Two long rails run side by side under a robot's bag gripper. Two cross members tie them together and carry the plate on which the lifting cylinder stands.

- The rails are 80 mm high, and their inner faces are 260 mm apart. The cross member fits between them, level top and bottom.
- At each end an angle bracket joins one side of it to the rail, with two M8 screws 26 mm from the rail, 20 mm above and below mid-height.
- The cylinder's plate hangs underneath on two M8 screws, 50 mm either side of the middle, on the centre line.
- Load: 2 kN through those two screws when the arm brakes with a full bag.
- The place along the rails must stay adjustable.
- 400 a year; weight counts against the payload.

Standard 40 × 80 mm profile with 8 mm slots meets every screw without drilling. Its broad sides have two slots, 20 mm above and below the middle, exactly where the brackets need them, and its lower edge has one on the centre line for the cylinder's plate. A 40 × 40 profile has only one slot to a side, so each bracket would have a single screw and could rock.

Strength is no issue. With 1 kN at each screw, 80 mm from the rails, the bending moment is 80 Nm and the stress about 3 MPa.

The piece is simply sawn to 260 mm, the gap between the rails. Square ends matter, because they set the rails parallel. Only the brackets hold it to the rails, so the whole cross member can be moved along them before tightening. A milled bar could be lighter for this load, but it would need six tapped holes.

The model, in build123d:

```python
"""Cross profile, drawn on end: its length runs along z and its height along y, with the origin in its middle."""

import math
from build123d import *

FRAME_Y = 340
RAIL_W = 40
RAIL_H = 80
SLOT = 8.2
SLOT_DEPTH = 12.5
LIP = 4.5


def polar(r, degrees):
    return r * math.cos(math.radians(degrees)), r * math.sin(math.radians(degrees))


def rail_outline():
    """40 x 80 profile with six slots 8."""
    half = [(SLOT / 2, 0), (SLOT / 2, LIP), (10, LIP), (10, 7), (4.5, SLOT_DEPTH)]
    slot = [(-u, v) for u, v in half] + half[::-1]
    points = []
    for turn, reach, width, slots in ((0, RAIL_H, RAIL_W, (0,)), (90, RAIL_W, RAIL_H, (-20, 20)), (180, RAIL_H, RAIL_W, (0,)), (270, RAIL_W, RAIL_H, (-20, 20))):
        face = [(1.5 - width / 2, 0), *[(c + u, v) for c in slots for u, v in slot], (width / 2 - 1.5, 0)]
        points += [tuple(Vector(u, v - reach / 2).rotate(Axis.Z, turn))[:2] for u, v in face]
    return points


RAIL_VOIDS = [[(17, -7), (17, 7), (11, 7), (4, 13), (-4, 13), (-11, 7), (-17, 7), (-17, -7), (-11, -7), (-4, -13), (4, -13), (11, -7)],
              *[[(polar(3.6, a)[0], y + polar(3.6, a)[1]) for a in range(0, 360, 30)] for y in (-20, 20)]]
CROSS_L = FRAME_Y - 2 * RAIL_W
length = CROSS_L

with BuildPart() as rail:
    with BuildSketch():
        Polygon(*rail_outline(), align=None)
        for void in RAIL_VOIDS:
            Polygon(*void, align=None, mode=Mode.SUBTRACT)
    extrude(amount=length / 2, both=True)

result = rail.part
```
